In a painting robot's wrist, this hollow sleeve takes torque from a spur gear at its rear to a bevel gear at its front: 86 N m at peak, both ways, in grease. Heights z run rearward along its axis from the point where the wrist's axes cross.

- Bearing 100 × 116 × 8 round it, z 38 to 46, tight on the sleeve.
- Bearing 60 × 76 × 8 inside it, z 42 to 50, sliding.
- Ball bearing of 70 mm bore round it, z 83 to 93, sliding.
- Bevel gear, clamping both front bearings: the outer at z = 38, the inner at z = 42 through a 76 mm spigot that centres the gear in the sleeve. Eight M3 and two 4 mm pins on an 84.5 mm circle.
- Spur gear, on a 70 mm pilot against z = 97: eight M3 and two 3 mm pins on a 63 mm circle, its pins 17.5° anticlockwise from the bevel gear's, seen from the rear.
- An inner sleeve turns inside: 66 mm across to z = 53, then 55 mm.
- The hub outside has a 109 mm bore to z = 55, then 72 mm, with a 7 mm × 45° chamfer where the narrower bore begins.

Two hundred a year.

The neighbours leave a thin tube with a wide head, and every seat must run true to the others. So the sleeve is turned from C45 tube, drilled, and ground on its bearing seats.

The head has a 100 mm journal outside and a 76 mm seat inside. The 12 mm between them takes the bevel gear's M3 threads and pins. The front ends at z = 38.2, 0.2 mm short of the gear's shim, so the gear presses on the bearings and not on the sleeve. A 106 mm shoulder backs the outer bearing.

Behind it the sleeve tapers to a tail of 70 mm outside and 56 mm inside. That clears the inner sleeve by 0.5 mm and the hub by 1 mm a side. The 7 mm wall is there for the M3 threads: torque alone gives about 2 MPa. At the spur gear, 86 N m / 31.5 mm is 2.7 kN, or 1.4 kN on each pin, which the screws then needn't carry.

CAD program (build123d, mm):

```python
"""J5 sleeve."""

import math
from typing import NamedTuple
from build123d import *

FOREARM = 1010  # J3 to where J4 meets J5
GROUND_FIT = 0.02
PRESS = 0.014
SMALL_PRESS = 0.01
LEAD = 0.5  # lead-in chamfer
PITCH = {3: 0.5, 4: 0.7, 5: 0.8, 6: 1, 8: 1.25, 10: 1.5, 12: 1.75, 16: 2}
TAP_DRILL = {3: 2.5, 4: 3.3, 5: 4.2, 6: 5, 8: 6.8, 10: 8.5, 12: 10.2, 16: 14}
DRILL_POINT = 140


class Ring(NamedTuple):
    """A bearing or a lip seal."""
    bore: float
    outside: float
    width: float


MODULE = 1.5
SPUR_AT = {"J4": 913, "J5": 899, "J6": 885}
SPUR_WIDTH = 11
J4_BEARING = Ring(90, 106, 8)
OUTER_BEARING = Ring(100, 116, 8)
INNER_BEARING = Ring(60, 76, 8)
J5_STEADY = Ring(70, 90, 10)
J6_STEADY = Ring(55, 72, 9)
OUTER_BEVEL_TEETH = 36
INNER_BEVEL_TEETH = 26
OUTER_SEAT = 38
INNER_SEAT = 42
GEAR_PILOT, CLAMP_GAP = 3.5, 0.2  # a wrist gear's pilot; a sleeve ends so far short of the gear that clamps its bearing
BEVEL_PIN = (4, 12)
SPUR_PIN = (3, 10)
PIN_DEPTH = 6
WRIST_BORE = 40
J4_BEARING_AT = 938
OUTER_BEVEL_CIRCLE = 84.5
SLEEVE = {"J4": (72, J4_BEARING.bore), "J5": (56, J5_STEADY.bore), "J6": (WRIST_BORE, J6_STEADY.bore)}  # bore and outside, at the spur gear


def frame(origin, z, x):
    return Plane(origin=origin, x_dir=x, z_dir=z)


def above(plane, z, x=0, y=0):
    """A parallel plane at that point of a frame."""
    return frame(plane.from_local_coords((x, y, z)), plane.z_dir, plane.x_dir)


def below(plane, z, x=0, y=0):
    """The same, looking the other way."""
    return frame(plane.from_local_coords((x, y, z)), -plane.z_dir, plane.x_dir)


def polar(radius, angle):
    return radius * math.cos(math.radians(angle)), radius * math.sin(math.radians(angle))


def circle_of(count, diameter, start=0.0):
    return [polar(diameter / 2, start + 360 * k / count) for k in range(count)]


class Holes(NamedTuple):
    """Like holes, drilled into a plane whose normal points out of the metal."""
    plane: Plane
    points: list
    d: float  # the drill
    depth: float
    through: bool = False
    tap: float = 0
    thread: float = 0
    pitch: float = 0
    counterbore: tuple = ()  # diameter, depth, height cleared above the plane
    reamed: bool = False
    point: float = DRILL_POINT

    def places(self, lift=0.0):
        return [self.plane.location * Pos(x, y, lift) for x, y in self.points]

    def cutters(self):
        r, point = self.d / 2, 0 if self.through else self.d / 2 / math.tan(math.radians(self.point / 2))
        mouth = max(self.tap, self.d) / 2
        side = [(0, 0.5), (mouth, 0.5)]
        if self.counterbore:
            d, depth, over = self.counterbore
            side = [(0, over), (d / 2, over), (d / 2, -depth), (mouth, -depth)]
        if self.tap and not self.through:
            side += [(mouth, -self.thread), (r, -self.thread)]
        side += [(mouth if self.through else r, -self.depth), (0, -self.depth - point)]
        tool = turned(side)
        return [place * tool for place in self.places()]


def tapped(plane, points, size, thread, pitch=None, through=False):
    pitch = pitch or PITCH[size]
    drill = TAP_DRILL[size] if pitch == PITCH[size] else size - pitch
    return Holes(plane, points, drill, thread if through else thread + 2.5 * pitch, through, size, thread, pitch)


def machine(*features):
    """Takes machined features out of the part being built."""
    for feature in features:
        add(feature.cutters(), mode=Mode.SUBTRACT, clean=False)


def chamfered(profile):
    """(r, z) corners of a profile; a third number breaks that corner by so much."""
    points = []
    for before, corner, after in zip([profile[-1], *profile], profile, [*profile[1:], profile[0]]):
        here = Vector(*corner[:2])
        if len(corner) == 2:
            points.append(corner)
        else:
            points += [tuple(here + (Vector(*other[:2]) - here).normalized() * corner[2])[:2] for other in (before, after)]
    return points


def section(profile):
    """The half section of a round piece, in the XZ plane."""
    return Face(Wire.make_polygon([(r, 0, z) for r, z in chamfered(profile)]))


def turned(profile):
    return Solid.revolve(section(profile), 360, Axis.Z)


def involute(angle):
    return math.tan(angle) - angle


def half_tooth(teeth, module, backlash, radius):
    """Half the angle that a 20 degree involute tooth takes at a radius."""
    pressure = math.radians(20)
    base = module * teeth / 2 * math.cos(pressure)
    return math.degrees((math.pi / 2 - backlash / module) / teeth + involute(pressure) - involute(math.acos(min(base / radius, 1))))


def gear_outline(teeth, backlash):
    """A hobbed spur gear, with a tooth on +x."""
    pitch = MODULE * teeth / 2
    tip, root = pitch + MODULE, pitch - 1.25 * MODULE
    start = math.hypot(pitch - MODULE, MODULE / math.tan(math.radians(20)))  # where the hob's straight flank ends
    flank = [(r, half_tooth(teeth, MODULE, backlash, r)) for r in (start, (start + tip) / 2, tip)]
    foot = (root, 180 / teeth - math.degrees(0.1 * MODULE / root))
    knee = (root + 0.14 * MODULE, (flank[0][1] * 3 + foot[1]) / 4)
    edges = []
    for k in range(teeth):
        at = lambda point, side: (*polar(point[0], 360 * k / teeth + side * point[1]), 0)
        rising, falling = [at(p, -1) for p in flank], [at(p, 1) for p in reversed(flank)]
        following = lambda point: at((point[0], 360 / teeth - point[1]), 1)
        edges += [Edge.make_three_point_arc(*rising), Edge.make_three_point_arc(rising[-1], at((tip, 0), 1), falling[0]), Edge.make_three_point_arc(*falling),
                  Edge.make_three_point_arc(falling[-1], at(knee, 1), at(foot, 1)), Edge.make_line(at(foot, 1), following(foot)),
                  Edge.make_three_point_arc(following(foot), following(knee), following(flank[0]))]
    return Face(Wire(edges))


def tip_radius(teeth):
    return MODULE * (teeth + 2) / 2


class Turned(NamedTuple):
    profile: list
    holes: list = ()


def top(z):
    return above(Plane.XY, z)


def under(z):
    return below(Plane.XY, z)


def sliding(d):
    return (d - GROUND_FIT) / 2


def journal(d):
    return (d + (PRESS if d > 18 else SMALL_PRESS)) / 2


SLEEVE_TURN = {"J4": 0, "J5": 180 / OUTER_BEVEL_TEETH, "J6": 180 / INNER_BEVEL_TEETH}


def sleeve_screws(joint, turn=0.0):
    return circle_of(8, sum(SLEEVE[joint]) / 2, 22.5 - turn)


def sleeve_pins(joint, turn=0.0):
    return circle_of(2, sum(SLEEVE[joint]) / 2, -turn)


def gear_fixing(plane, screws, pins, pin):
    """In a sleeve's end: threads that hold the gear on, and holes for the spring pins that take its torque."""
    return [tapped(plane, screws, 3, 8), Holes(plane, pins, pin[0], PIN_DEPTH + 1)]


def spur_fixing(joint, z):
    return gear_fixing(top(z), sleeve_screws(joint, SLEEVE_TURN[joint]), sleeve_pins(joint, SLEEVE_TURN[joint]), SPUR_PIN)


OUTER_BEVEL_SCREWS = circle_of(8, OUTER_BEVEL_CIRCLE)
OUTER_BEVEL_PINS = circle_of(2, OUTER_BEVEL_CIRCLE, 22.5)
OUTER_END = OUTER_SEAT + OUTER_BEARING.width
INNER_END = INNER_SEAT + INNER_BEARING.width
SPUR_HUB = {"J4": (0, 17.5, J4_BEARING_AT - SPUR_AT["J4"]), "J5": (-2.5, 10, 17.5), "J6": (-11, 0, SPUR_WIDTH)}


def sleeve_end(joint):
    return FOREARM - SPUR_AT[joint] - SPUR_HUB[joint][2] + GEAR_PILOT


J4_HUB_FLOOR = 55
OUTER_TIP = OUTER_SEAT + CLAMP_GAP
OUTER_NOSE = [(34.5, INNER_END), (INNER_BEARING.outside / 2, INNER_END), (INNER_BEARING.outside / 2, OUTER_TIP, 0.3),
              (journal(OUTER_BEARING.bore), OUTER_TIP, LEAD), (journal(OUTER_BEARING.bore), OUTER_END), (53, OUTER_END)]
OUTER_NOSE_HOLES = gear_fixing(under(OUTER_TIP), OUTER_BEVEL_SCREWS, OUTER_BEVEL_PINS, BEVEL_PIN)
J5_SLEEVE = Turned(
    [*OUTER_NOSE, (53, J4_HUB_FLOOR - 1), (sliding(SLEEVE["J5"][1]) + 7.5, J4_HUB_FLOOR - 1), (sliding(SLEEVE["J5"][1]), J4_HUB_FLOOR + 5),
     (sliding(SLEEVE["J5"][1]), sleeve_end("J5"), LEAD), (SLEEVE["J5"][0] / 2, sleeve_end("J5")), (SLEEVE["J5"][0] / 2, INNER_END + 4), (34.5, INNER_END + 4)],
    [*OUTER_NOSE_HOLES, *spur_fixing("J5", sleeve_end("J5"))])


def point(place, *xyz):
    return (place * Pos(*xyz)).position


piece = J5_SLEEVE
teeth = None

with BuildPart() as part:
    revolve(section(piece.profile), Axis.Z)
    if teeth:
        count, start, end, backlash = teeth
        with BuildSketch(Plane.XY.offset(start - 1)):
            Circle(tip_radius(count) + 2)
            add(gear_outline(count, backlash), mode=Mode.SUBTRACT)
        extrude(amount=end - start + 2, mode=Mode.SUBTRACT)
    machine(*piece.holes)

result = part.part
```
